This part joins one rotor blade to the hub and lets the blade change pitch. Datum: mast axis; x outward along the blade, y toward the pitch link, z up.

Inboard is a fixed 6 mm journal from x 17 to 35, whose root behind x 17 is 8 mm thick. It stands in the hub, whose outer face lies at x 15; the part must turn clear of it. On it sit, in order, a 6 x 13 x 5 bearing, a 2.5 mm spacer, a 13 mm thrust bearing 5 wide, a 0.5 shim and a second 6 x 13 x 5 bearing. They go in from outboard, and a screw in the journal's end holds them. The blade root is 4.5 thick, 21 wide and starts at x 39. It swings 14 degrees each way on a vertical 4 mm shoulder bolt at x 48, whose spring load of 290 N must pinch it for friction. A link ball on an M2 screw sits at x 19.5, y 15.5, with its foot at y 13.

Pull 920 N, flap moment 3.7 N m. Six an aircraft, 360 a year.

The pull and the bearings lie on one axis, so the grip starts as a turned 7075 barrel, 17 mm across, from x 15.5 to 55. A 13 mm seat, 18 long, takes the bearing stack. Its inner lip is 1.5 mm thick and passes the pull to the stack: 920 / (pi x 13 x 1.5) = 15 MPa. The bearings stand 13 mm apart, so the flap moment loads each with 3,700 / 13 = 285 N.

The bore runs on to the outer end, as the bearings enter there. A milled slot then leaves two curved cheeks. It is 4.55 mm wide, and the cheeks are slim enough for the bolt to close the 0.05 mm of play and pinch the root. The slot's floor has 2 mm fillets, because the flap moment enters the barrel there.

Flats at z ±8 seat the bolt's washers. A short arm, 4.5 mm wide, carries the link ball's thread.

CAD program (OpenSCAD, mm):

```openscad
// Grip. x is the distance from the mast, and the pitch arm points along y.

$fn = 96;
eps = 0.01;

SIDES = [1, -1];  // above and below the blade plane
PITCH = 0.4;  // metric coarse thread, M2
LEAD = 0.3;  // lead-in chamfers
SLIP = 0.03;
SLIDING = 0.05;
TIGHT = 0.01;
GRIP_BEARING = [6, 13, 5];
FEATHER_R = [5.5, 35];
GRIP_D = 17;
GRIP_R = [15.5, 55];
GRIP_LIP = 1.5;
GRIP_FLAT = 8;
FORK_R = 35.4;
BOLT_R = 48;
GRIP_BORE = 11;
GRIP_ARM_T = 7;
GRIP_ARM_W = 4.5;
GRIP_ARM_FILLET = 3.2;
GRIP_SPOT_R = 42;
GRIP_SHOULDER = GRIP_R[0] + GRIP_LIP;
GRIP_SEAT = FEATHER_R[1] - GRIP_SHOULDER;
GRIP_RELIEF = 13.2;
PITCH_BALL = [19.5, 15.5];  // along the blade and ahead of it
BALL_THREAD = 3.8;
BALL_FOOT = 2.5;
ROOT_T = 4.5;
FORK_W = ROOT_T + SLIDING;  // unloaded: the blade bolt draws the cheeks on to the root, whose friction damps the lag
FORK_LEAD = 0.5;
FORK_FILLET = 2;  // at the foot of each cheek, where the flap moment passes into the barrel
BLADE_BOLT = [4, 18, 7];

inner = GRIP_R[0];
outer = GRIP_R[1];
r = GRIP_D / 2;
reach = PITCH_BALL[1] - BALL_FOOT;


// A solid of revolution about z from [radius, z] corners.
module spun(points) {
    rotate_extrude() polygon(points);
}

// A blind thread, down from z = 0, in a hole three pitches deeper.
module tapped(d, depth) {
    core = (d - PITCH) / 2;
    deep = depth + 3 * PITCH;
    spun([[0, eps], [d / 2, eps], [d / 2, -depth], [core, -depth], [core, -deep], [0, -deep - 0.6 * core]]);
}

module barrel() {
    rotate([0, 90, 0])
        spun([[0, inner], [r, inner], [r, outer - 1], [r - 1, outer], [0, outer]]);
}

// The pitch arm, with fillets that run tangentially into the barrel.
module arm() {
    z = GRIP_ARM_W / 2 + GRIP_ARM_FILLET;
    y = sqrt(pow(r + GRIP_ARM_FILLET, 2) - z * z);
    translate([inner, 0, 0]) rotate([90, 0, 90]) linear_extrude(GRIP_ARM_T) {
        translate([0, -GRIP_ARM_W / 2])
            offset(r = 0.5) offset(delta = -0.5) square([reach, GRIP_ARM_W]);
        difference() {
            polygon([[0, 0], [y, -z], [y, z]]);
            for (s = SIDES) translate([y, s * z]) circle(GRIP_ARM_FILLET);
        }
    }
}

// Seat for two 686 bearings and the thrust bearing between them.
module bearing_seat() {
    seat = (GRIP_BEARING[1] - TIGHT) / 2;
    relief = GRIP_RELIEF / 2;
    translate([GRIP_SHOULDER, 0, 0]) rotate([0, 90, 0]) {
        spun([[0, 0], [seat, 0], [seat, GRIP_SEAT], [relief, GRIP_SEAT + LEAD], [relief, outer], [0, outer]]);
        translate([0, 0, -GRIP_LIP - eps]) cylinder(r = GRIP_BORE / 2, h = 2 * GRIP_LIP + eps);
    }
}

// The slot for the blade root, with a lead-in.
module fork() {
    w = FORK_W / 2;
    mouth = w + FORK_LEAD + eps;
    rotate([90, 0, 0]) linear_extrude(2 * GRIP_D, center = true) {
        hull() {
            for (s = SIDES)
                translate([FORK_R + FORK_FILLET, s * (w - FORK_FILLET)]) circle(FORK_FILLET);
            translate([outer, -w]) square([eps, FORK_W]);
        }
        polygon([[outer - FORK_LEAD, -w], [outer + eps, -mouth], [outer + eps, mouth], [outer - FORK_LEAD, w]]);
    }
}

difference() {
    union() {
        barrel();
        arm();
    }
    bearing_seat();
    fork();
    // flats for the blade bolt
    for (s = SIDES)
        translate([GRIP_SPOT_R + outer / 2, 0, s * (GRIP_FLAT + 1)])
            cube([outer, GRIP_D, 2], center = true);
    translate([BOLT_R, 0, 0])
        cylinder(r = (BLADE_BOLT[0] + SLIP) / 2, h = GRIP_D, center = true);
    translate([PITCH_BALL[0], reach, 0]) rotate([-90, 0, 0])
        tapped(2, BALL_THREAD);
}
```
